This flange closes a DN40 CF port on a baked ultra-high vacuum chamber and carries a thin steel window ring; 400 are needed a year. Measured from the vacuum face, it is 70 mm across and 12.7 mm thick, takes six M6 bolts on a 58.7 mm circle at up to 12 N m, and seals on a copper gasket 48.15 mm outside and 2 mm thick, with a knife edge on 41.9 mm, 0.65 mm deep, its flank at 20 degrees. The ring enters from the air side and its foot, 38.5 mm inside and 39.54 mm outside, with a 0.15 mm chamfer round the outer edge that enters first, rests 3 mm behind the vacuum face, pressed there with 130 N and joined flush from the vacuum side. Its wall, 39 mm outside, rises to 10 mm and must stay at least 0.2 mm clear of the flange. Helium must reach the gasket's rim with the faces shut.

The knife edge has to bite copper again after every bake, so I use 316LN. The flange is turned from a sawn slug, with the whole gasket seat in one chucking so that recess wall, flank and tip run true. The recess is 48.3 mm across, which centres the gasket with 0.15 mm of play. A 0.05 mm radius leaves no burr on the tip.

The bore is 38.5 mm, to match the ring. From the air side a 39.6 mm pocket runs down to a shoulder 3 mm behind the vacuum face. That gives the foot 0.03 mm a side and the wall 0.3 mm, and the pocket's wall stays 1.15 mm inside the knife tip's radius.

The 6.7 mm bolt holes are chamfered on both faces. Midway between holes, two opposed grooves lead helium to the recess. They are 0.5 mm deep, so the cutter crosses the face 0.16 mm above the rounded knife tip. A fine vee groove circles the rim.

CAD program (FreeCAD, mm):

```python
"""Flange."""

import FreeCAD as App
import Part
from FreeCAD import Vector
from math import radians, tan

FLANGE_D = 70
FLANGE_T = 12.7
BOLTS = 6
BOLT_CIRCLE = 58.7
BOLT_HOLE = 6.7  # for M6
FIRST_BOLT = 180 / BOLTS  # degrees from a leak groove
RECESS_D = 48.3  # centres the CF40 copper gasket
KNIFE_D = 41.9
KNIFE_Z = 0.65
KNIFE_R = 0.05  # leaves no burr on the tip
KNIFE_FLANK = 20  # the sealing flank, degrees from the face
KNIFE_BACK = 70  # the steep inner flank
FLOOR_Z = 1.2
FLOOR_D = KNIFE_D - 2 * (FLOOR_Z - KNIFE_Z) / tan(radians(KNIFE_BACK))
RECESS_Z = 1.5  # at the wall's foot, deeper than the gasket goes
RECESS_R = 0.4
FLANK_D = KNIFE_D + 2 * (RECESS_Z - KNIFE_Z) / tan(radians(KNIFE_FLANK))
BORE_D = 38.5
RIM_CHAMFER = 0.5
HOLE_CHAMFER = 0.4
EDGE_BREAK = 0.15
CORNER_R = 0.2  # turned inside corners
RIM_GROOVE_Z = FLANGE_T / 2
RIM_GROOVE_DEPTH = 0.5  # a 90 degree vee
LEAK_GROOVE_D = 2.5  # round-bottomed, 2 wide at the face
LEAK_GROOVE_DEPTH = 0.5
RING_Z = 3
RING_WALL = 0.25
RING_D = BORE_D + 2 * RING_WALL
RING_GAP = 0.3  # free of the flange and open to the air
POCKET_D = RING_D + 2 * RING_GAP  # leaves solid metal behind the knife edge


def circles(piece, d):
    """The circular edges of diameter d, from the vacuum side to the air side."""
    edges = [e for e in piece.Edges
             if isinstance(e.Curve, Part.Circle) and abs(2 * e.Curve.Radius - d) < 0.01]
    return sorted(edges, key=lambda e: e.Curve.Center.z)


profile = [
    # bore, and the pocket on whose shoulder the weld ring stands
    (BORE_D / 2, FLOOR_Z + EDGE_BREAK),
    (BORE_D / 2, RING_Z),
    (POCKET_D / 2, RING_Z),
    (POCKET_D / 2, FLANGE_T - EDGE_BREAK),
    (POCKET_D / 2 + EDGE_BREAK, FLANGE_T),
    # rim and the groove round it
    (FLANGE_D / 2 - RIM_CHAMFER, FLANGE_T),
    (FLANGE_D / 2, FLANGE_T - RIM_CHAMFER),
    (FLANGE_D / 2, RIM_GROOVE_Z + RIM_GROOVE_DEPTH),
    (FLANGE_D / 2 - RIM_GROOVE_DEPTH, RIM_GROOVE_Z),
    (FLANGE_D / 2, RIM_GROOVE_Z - RIM_GROOVE_DEPTH),
    (FLANGE_D / 2, RIM_CHAMFER),
    (FLANGE_D / 2 - RIM_CHAMFER, 0),
    # gasket recess with its knife edge
    (RECESS_D / 2 + EDGE_BREAK, 0),
    (RECESS_D / 2, EDGE_BREAK),
    (RECESS_D / 2, RECESS_Z),
    (FLANK_D / 2, RECESS_Z),
    (KNIFE_D / 2, KNIFE_Z),
    (FLOOR_D / 2, FLOOR_Z),
    (BORE_D / 2 + EDGE_BREAK, FLOOR_Z),
]
points = [Vector(r, 0, z) for r, z in profile]
face = Part.Face(Part.makePolygon(points + points[:1]))
flange = face.revolve(Vector(0, 0, 0), Vector(0, 0, 1), 360)

flange = flange.makeFillet(RECESS_R, [circles(flange, RECESS_D)[-1]])
flange = flange.makeFillet(KNIFE_R, circles(flange, KNIFE_D))
# the last of these are the rim groove's root and the inner edges of both rim chamfers
flange = flange.makeFillet(CORNER_R, circles(flange, FLOOR_D) + circles(flange, FLANGE_D - 2 * RIM_GROOVE_DEPTH))
flange = flange.makeFillet(CORNER_R, [circles(flange, POCKET_D)[0]])

# bolt holes, chamfered on both faces
hole = Part.makeCylinder(BOLT_HOLE / 2, FLANGE_T).multiFuse([
    Part.makeCone(BOLT_HOLE / 2 + HOLE_CHAMFER, BOLT_HOLE / 2, HOLE_CHAMFER),
    Part.makeCone(BOLT_HOLE / 2, BOLT_HOLE / 2 + HOLE_CHAMFER, HOLE_CHAMFER, Vector(0, 0, FLANGE_T - HOLE_CHAMFER)),
])
hole.translate(Vector(BOLT_CIRCLE / 2, 0, 0))
for i in range(BOLTS):
    flange = flange.cut(hole.rotated(Vector(0, 0, 0), Vector(0, 0, 1), FIRST_BOLT + i * 360 / BOLTS))

# two opposed leak grooves lead helium to the gasket
groove = Part.makeCylinder(LEAK_GROOVE_D / 2, 2 * FLANGE_D)
groove.Placement = App.Placement(Vector(-FLANGE_D, 0, LEAK_GROOVE_DEPTH - LEAK_GROOVE_D / 2),
                                 App.Rotation(Vector(0, 1, 0), 90))
flange = flange.cut(groove)

result = flange
Part.show(result)
```
